- Job: floor of the filter and fan rooms in a mobile fume extractor, and roof of the air passage between them. 1,100 m³/h goes down through the filter, along below this part and up into the fan.
- Datum: x = 0 at mid-width, y = 0 at the outer front of the base tray, z = 0 on the tray's floor. The upper face lies at z = 88.
- Base tray: 513 mm wide inside, y = 2 to 1,098, rim 25 mm high.
- Filter gasket: a ring 466 (x) x 568 (y) outside, 12 wide, centred at x = 13, y = 331.
- Fan axis: x = -28, y = 864. The inlet cone's flange lies on top, with four 4 mm rivets on a 238 circle; its curve ends at 220 diameter.
- Scroll tabs, 6 x 1.5, from the fan axis: (142.5, 104), (-11, -191), (-213, 11).
- M5 screws through the cabinet sides at y = 14 and 1,086, z = 53.
- Pressure-tube grommet for a 9.5 hole at x = 215, y = 695.
- Carries about 30 kg. Fingers must not reach the fan with the filter out.
- 500 a year.

The part has to be floor, duct and fan seat at once, so I fold it as an upturned tray from 1.5 mm DC01. It is welded into the base and powder-coated with it.

The end flanges are 88 mm deep and stand on the tray's floor, which sets the height without a jig. The side flanges are 70 mm deep and lap 7 mm inside the tray's rim. At 512 mm wide the deck drops in with 1 mm of play.

Air passes 80 slots of 100 x 20 mm, all inside the gasket. Their 0.153 m² keeps the speed near 2 m/s. A 20 mm slot asks for at least 120 mm to the fan under ISO 13857; the nearest slot is over 160 mm from the fan's inlet.

The inlet hole is 220 mm, where the cone's curve ends. Round 6.3 mm holes take the scroll's tabs and so place the fan. Four 7 mm holes in the side flanges take closed M5 rivet nuts, since the space behind them is the air duct.

CAD program (FreeCAD, mm):

```python
"""Deck, drawn face down: the origin is the middle of its upper face, y runs to the front and z down.

FLOOR, SILL, DECK and REAR_ROW are heights above the ground, where the tray's floor lies at 157.
"""

import FreeCAD as App
import Part
from FreeCAD import Vector
from math import cos, radians, sin, sqrt

T = 1.5
STOUT = 2
EDGE = 14
RIVET_NUT = 7
TAP_HOLE = 9.5
REAR_ROW = range(210, 850, 211)
HALF = 260
DEPTH = 1100
FLOOR = 155
SKIRT = 27
SILL = FLOOR + SKIRT
DECK, DECK_W, DECK_LAP = 245, 512, 7  # the deck has 1 of play in the base
WALL_Y = 2 * STOUT
BULKHEAD_Y = 658
FILTER_X = 13
FILTER_Y = (WALL_Y + BULKHEAD_Y) / 2
GRILLE, GRILLE_PITCH, GRILLE_COUNT = (100, 20), (108, 26), (4, 20)  # ISO 13857: the fan lies over 120 behind slots of 20
FAN_X = -28
FAN_Y = 864
SCROLL_R = 184
SCROLL_STEP = 12
SCROLL_FLAT = 10
TAB_HOLE = 6.3
INLET = 220
CONE_PCD = 238
RIVET_HOLE = 4.1
TAP_X = 215
TAP_Y = 695


def polar(radius, angle):
    return Vector(radius * cos(radians(angle)), radius * sin(radians(angle)), 0)


# the middles of the scroll's three short flats, seen from the fan
SCROLL_TABS = [
    polar(SCROLL_R + T / 2, 35) - polar(SCROLL_FLAT / 2, -55) - Vector(SCROLL_STEP / 2, SCROLL_STEP / 2, 0),
    Vector(-(SCROLL_STEP + SCROLL_FLAT) / 2, -SCROLL_STEP / 2 - SCROLL_R - T / 2, 0),
    Vector(-1.5 * SCROLL_STEP - SCROLL_FLAT - SCROLL_R - T / 2, (SCROLL_STEP + SCROLL_FLAT) / 2, 0),
]


def plan(x, y):
    """The point (x, y) of the product's plan view, on the deck that lies face down."""
    return Vector(x, DEPTH / 2 - y, 0)


def flange(corner, inward, length, leg, t=T, ears=0):
    """A flange with an inside radius of t. corner: the middle of its outer edge; ears lengthen the leg to close a box corner."""
    inner, outer = (2 - sqrt(0.5)) * t, (2 - sqrt(2)) * t
    x, y = inward
    along = Vector(y, -x, 0)

    def point(u, z):
        return Vector(corner[0] + u * x, corner[1] + u * y, z)

    def extrude(wire, half):
        return Part.Face(wire).translated(along * -half).extrude(along * (2 * half))

    bend = Part.Wire([
        Part.makeLine(point(2 * t, 0), point(2 * t, t)),
        Part.Arc(point(2 * t, t), point(inner, inner), point(t, 2 * t)).toShape(),
        Part.makeLine(point(t, 2 * t), point(0, 2 * t)),
        Part.Arc(point(0, 2 * t), point(outer, outer), point(2 * t, 0)).toShape(),
    ])
    wall = Part.makePolygon([point(0, 2 * t), point(t, 2 * t), point(t, leg), point(0, leg), point(0, 2 * t)])
    return extrude(bend, length / 2).fuse(extrude(wall, length / 2 + ears))


def slot(length, width):
    r = width / 2
    a = length / 2 - r
    outline = Part.Wire([
        Part.makeLine(Vector(-a, -r, 0), Vector(a, -r, 0)),
        Part.Arc(Vector(a, -r, 0), Vector(a + r, 0, 0), Vector(a, r, 0)).toShape(),
        Part.makeLine(Vector(a, r, 0), Vector(-a, r, 0)),
        Part.Arc(Vector(-a, r, 0), Vector(-a - r, 0, 0), Vector(-a, -r, 0)).toShape(),
    ])
    return Part.Face(outline).extrude(Vector(0, 0, T))


length = DEPTH - 2 * WALL_Y
width, depth = DECK_W - 4 * T, length - 4 * T
sheet = Part.makeBox(width, depth, T, Vector(-width / 2, -depth / 2, 0))
flanges = []
for s in (1, -1):
    flanges.append(flange((s * DECK_W / 2, 0), (-s, 0), depth, DECK - SILL + DECK_LAP, ears=T - 0.2))
    flanges.append(flange((0, s * length / 2), (0, -s), width, DECK - FLOOR - STOUT, ears=T - 0.2))
part = sheet.multiFuse(flanges).removeSplitter()

grille_slot = slot(*GRILLE)
columns, rows = GRILLE_COUNT
grille = [
    grille_slot.translated(
        plan(
            FILTER_X + (i - (columns - 1) / 2) * GRILLE_PITCH[0],
            FILTER_Y + (j - (rows - 1) / 2) * GRILLE_PITCH[1],
        )
    )
    for i in range(columns)
    for j in range(rows)
]
inlet = Part.makeCylinder(INLET / 2, T, plan(FAN_X, FAN_Y))
cone_rivets = [
    Part.makeCylinder(RIVET_HOLE / 2, T, plan(FAN_X, FAN_Y) + polar(CONE_PCD / 2, angle))
    for angle in (0, 90, 180, 270)
]
scroll_tabs = [Part.makeCylinder(TAB_HOLE / 2, T, plan(FAN_X + tab.x, FAN_Y + tab.y)) for tab in SCROLL_TABS]
tap = Part.makeCylinder(TAP_HOLE / 2, T, plan(TAP_X, TAP_Y))
deck_screws = [
    Part.makeCylinder(
        RIVET_NUT / 2, 2 * HALF, Vector(-HALF, s * (DEPTH / 2 - EDGE), DECK - REAR_ROW[0]), Vector(1, 0, 0)
    )
    for s in (1, -1)
]

result = part.cut(grille + [inlet] + cone_rivets + scroll_tabs + [tap] + deck_screws)
Part.show(result)
```
